A motor outside a robot gear unit drives its roller carrier through this shaft. All depths are from the unit's front face, positive to the rear.

- Coupling: 12 mm bore, 4 mm key to DIN 6885, gripping 14 mm in front of a bracket up to 5 mm thick.
- Front bearing: 12 mm bore, from 1.4 to 7.4 mm. It holds the shaft endwise, between the carrier's sleeve behind and a 1 mm wire snap ring (DIN 7993) in front.
- Roller carrier: 12 mm H7 bore from 7.4 to 17.8 mm, chamfered 0.6 mm at the rear. Four M2 threads on a 16 mm circle take 8 mm screws from behind, with heads 2 mm high.
- Rear bearing: 4 mm bore, from 32.3 to 36.3 mm, in the output hub; the hub's floor is at 36.9 mm. It must not hold the shaft endwise.
- Between them are output screw heads from 25.7 mm and a 7 mm hole.
- Torque 0.26 N m, up to 600 rpm.
- One per unit, 50 units a year.

The coupling and front bearing set 12 mm, far more than 0.26 N m needs. The shaft is turned in 303 stainless from both ends; keyway and flange holes are then milled.

It stands 21 mm out of the unit, enough for the bracket and the coupling. The keyway is 4 mm wide, 2.5 mm deep and 16 mm long, open at the tip. The bearing seat is js6, and the groove for the snap ring is centred at 0.8 mm, which leaves 0.1 mm of play against the bearing.

A 20 mm flange, 5 mm thick, stops the carrier and takes its screws. Their heads end 0.9 mm short of the output screws, and 3 mm of thread remains in the carrier. The 0.4 mm fillet at its foot fits inside the carrier's chamfer.

Behind the flange a 6 mm tail clears the 7 mm hole. It steps down to a 3.99 mm h6 journal, 0.6 mm before the rear bearing, so the shaft floats there.

The part in CadQuery (millimetres):

```python
"""Input shaft. z = 0 lies in the unit's front face."""

import cadquery as cq

INPUT_BEARING = (12, 24, 6)  # 6901
OUTPUT_BEARING = (20, 31, 5)  # RAU2005, preloaded crossed rollers that carry the link's tilting moment
PILOT_BEARING = (4, 9, 4)  # 684
M2_CLEAR = 2.4
LEAD_IN = 0.3
SLIP = 0.01  # of a journal or shank in its bore
COVER_L, RING_L, REAR_L = 7.4, 13.2, 19.4
LIP_T = 1.6  # behind the output bearing
PLATE_T = 4.5
SPACER_L = 5.9
FLANGE_SCREWS, FLANGE_CIRCLE, FLANGE_ANGLE = 4, 16, 45
SHAFT_D, SHAFT_PROUD, SHAFT_CHAMFER = INPUT_BEARING[0], 21, 1
KEY_W, KEY_DEPTH = 4, 2.5  # keyway to DIN 6885
KEY_L = 16
SNAP_WIRE = 1
SNAP_GROOVE_R = 0.6
SNAP_GROOVE_D = 11
SNAP_PLAY = 0.1  # between ring and bearing
FLANGE_D, FLANGE_T = 20, 5
SHAFT_FILLET = 0.4
TAIL_D, TAIL_FLOAT = 6, 0.6
HUB_IN_CUP = 1.3
PILOT_SUNK = 0.2
RING_Y = COVER_L
REAR_Y = RING_Y + RING_L
BACK_Y = REAR_Y + REAR_L
INPUT_BEARING_Y = COVER_L - INPUT_BEARING[2]
SNAP_Y = INPUT_BEARING_Y - SNAP_PLAY - SNAP_WIRE / 2
PLATE_Y = RING_Y + SPACER_L
FLANGE_Y = PLATE_Y + PLATE_T
OUTPUT_BEARING_Y = BACK_Y - LIP_T - OUTPUT_BEARING[2]
HUB_Y = OUTPUT_BEARING_Y - HUB_IN_CUP
PILOT_Y = HUB_Y + PILOT_SUNK
JOURNAL_D = PILOT_BEARING[0] - SLIP
JOURNAL_Y = PILOT_Y - TAIL_FLOAT
SHAFT_END_Y = PILOT_Y + PILOT_BEARING[2]


def rim_at(part, diameter, z):
    """The round edges of that diameter at that height."""
    return [e for e in part.edges("%CIRCLE").vals() if abs(2 * e.radius() - diameter) < 1e-4 and abs(e.arcCenter().z - z) < 1e-4]


tail_y = FLANGE_Y + FLANGE_T
shaft = (
    cq.Workplane("XZ")
    .polyline([
        (0, -SHAFT_PROUD), (SHAFT_D / 2, -SHAFT_PROUD), (SHAFT_D / 2, FLANGE_Y), (FLANGE_D / 2, FLANGE_Y), (FLANGE_D / 2, tail_y),
        (TAIL_D / 2, tail_y), (TAIL_D / 2, JOURNAL_Y), (JOURNAL_D / 2, JOURNAL_Y), (JOURNAL_D / 2, SHAFT_END_Y), (0, SHAFT_END_Y),
    ])
    .close()
    .revolve(360, (0, 0, 0), (0, 1, 0))
)
snap_groove = (
    cq.Workplane("XZ")
    .moveTo(SNAP_GROOVE_D / 2 + SNAP_GROOVE_R, SNAP_Y)
    .circle(SNAP_GROOVE_R)
    .revolve(360, (0, 0, 0), (0, 1, 0))
)
shaft = shaft.cut(snap_groove)
shaft = shaft.newObject(rim_at(shaft, SHAFT_D, -SHAFT_PROUD)).chamfer(SHAFT_CHAMFER)
shaft = shaft.newObject(rim_at(shaft, FLANGE_D, FLANGE_Y) + rim_at(shaft, FLANGE_D, tail_y)).chamfer(LEAD_IN)
shaft = shaft.newObject(rim_at(shaft, TAIL_D, JOURNAL_Y) + rim_at(shaft, JOURNAL_D, SHAFT_END_Y)).chamfer(LEAD_IN)
shaft = shaft.newObject(rim_at(shaft, SHAFT_D, FLANGE_Y) + rim_at(shaft, TAIL_D, tail_y)).fillet(SHAFT_FILLET)

# Keyway, open at the tip, on the -y side
keyway = (
    cq.Workplane("XZ")
    .workplane(offset=SHAFT_D / 2 - KEY_DEPTH)
    .center(0, -SHAFT_PROUD)
    .slot2D(2 * KEY_L, KEY_W, 90)
    .extrude(KEY_DEPTH)
)
shaft = shaft.cut(keyway)

flange_holes = (
    cq.Workplane("XY", origin=(0, 0, tail_y))
    .polarArray(FLANGE_CIRCLE / 2, FLANGE_ANGLE, 360, FLANGE_SCREWS)
    .circle(M2_CLEAR / 2)
    .extrude(-FLANGE_T)
)
result = shaft.cut(flange_holes)
```
